At the tail of a chip conveyor two wheels turn the belt round. They run on ball bearings, on an axle that stands still.

All positions in mm from the middle:
- The axle goes in from the plus side, through a 25.2 hole in a side plate whose outer face is at 296.5. The minus plate has no hole; its inner face is at 293.5.
- Bosses on both plates, and a loose collar inside each wheel, have 25.2 bores. M8 set screws press on the axle at 284.4 and 240.5 on each side.
- Four bearings, bore 25 and 12 wide, sit at 255.6 and 269.4 on each side.
- A jam may load one wheel with 6,500 N, at 269.4.
- For service the axle must slide out past the bearings, and be drawn from the plus side.
- 200 a year.

The load doesn't turn relative to the axle, so the inner rings can be a sliding fit. I use C45 bright bar ground to 25 g6, which lets the axle pass four bearings by hand.

Set screws raise burrs, and a burr would jam in a bearing on the way out. The axle is therefore necked to 24 under each screw, over a width of 9. Burrs stay in a recess about 0.5 deep.

It is 590 long: flush with the plus plate's outer face, and up to the closed minus plate. An M8 thread 16 deep in the plus end takes a puller screw.

With 6,500 N on one wheel, 15 from the middle of its boss, the bending is about 95 N m there and 90 at the inner neck. The neck is the weakest section: 90,000 / 1,357 = 66 MPa, which C45 carries easily.

The part in build123d (millimetres):

```python
"""Tail axle. It stands still under a steady load, so the inner rings slide on.

It lies along z, which points to the plus side; z = 0 is its plus end, 296.5 from the middle."""

from build123d import *

M4 = 4
M6 = 6
M8 = 8
M10 = 10
M12 = 12
TAP_DRILLS = {M4: 3.3, M6: 5, M8: 6.8, M10: 8.5, M12: 10.2}
PLATE = 3
SHEET = 2
WIDTH = 597
SIDE_Y = WIDTH / 2 - SHEET  # outer face of a side plate
INSIDE_Y = SIDE_Y - PLATE
LINK_T = 2.5
LINK_INSIDE = 10
LINK_PLAY = 0.15
OVER_CHAINS = 559
CHAIN_Y = (OVER_CHAINS - LINK_INSIDE) / 2 - 2 * LINK_T - LINK_PLAY
AXLE = 24.98
AXLE_L = SIDE_Y + INSIDE_Y
AXLE_THREAD = 16
AXLE_DRILLED = 20
AXLE_NECK, AXLE_NECK_W = 24, 9  # under the set screws, so that their burrs pass the bearings
CHAMFER = 1
LEAD_IN = 0.5
TAIL_BEARING_W = 12
CLIP_T = 1.75
BOSS_Y = CHAIN_Y + TAIL_BEARING_W / 2
BOSS_L = INSIDE_Y - BOSS_Y
SET_COLLAR_Y = BOSS_Y - 2 * TAIL_BEARING_W - CLIP_T
AXLE_SCREWS_Y = BOSS_Y + BOSS_L / 2, SET_COLLAR_Y - BOSS_L / 2
DOWN = (Align.CENTER, Align.CENTER, Align.MAX)
SIDES = (-1, 1)


def rims(part, d):
    """The round edges of that diameter, from the lowest up."""
    return part.edges().filter_by(GeomType.CIRCLE).filter_by(lambda e: abs(2 * e.radius - d) < 1e-3).sort_by(Axis.Z)


with BuildPart() as axle:
    Cylinder(AXLE / 2, AXLE_L, align=DOWN)
    chamfer(rims(axle, AXLE), CHAMFER)
    with BuildSketch(Plane.XZ), Locations(*[(AXLE_NECK / 2, s * y - SIDE_Y) for s in SIDES for y in AXLE_SCREWS_Y]):
        Rectangle(AXLE - AXLE_NECK, AXLE_NECK_W, align=(Align.MIN, Align.CENTER))
    revolve(axis=Axis.Z, mode=Mode.SUBTRACT)
    CounterSinkHole(M8 / 2, M8 / 2 + LEAD_IN, AXLE_THREAD, 90)  # to draw it out
    Hole(TAP_DRILLS[M8] / 2, AXLE_DRILLED)

result = axle.part
```
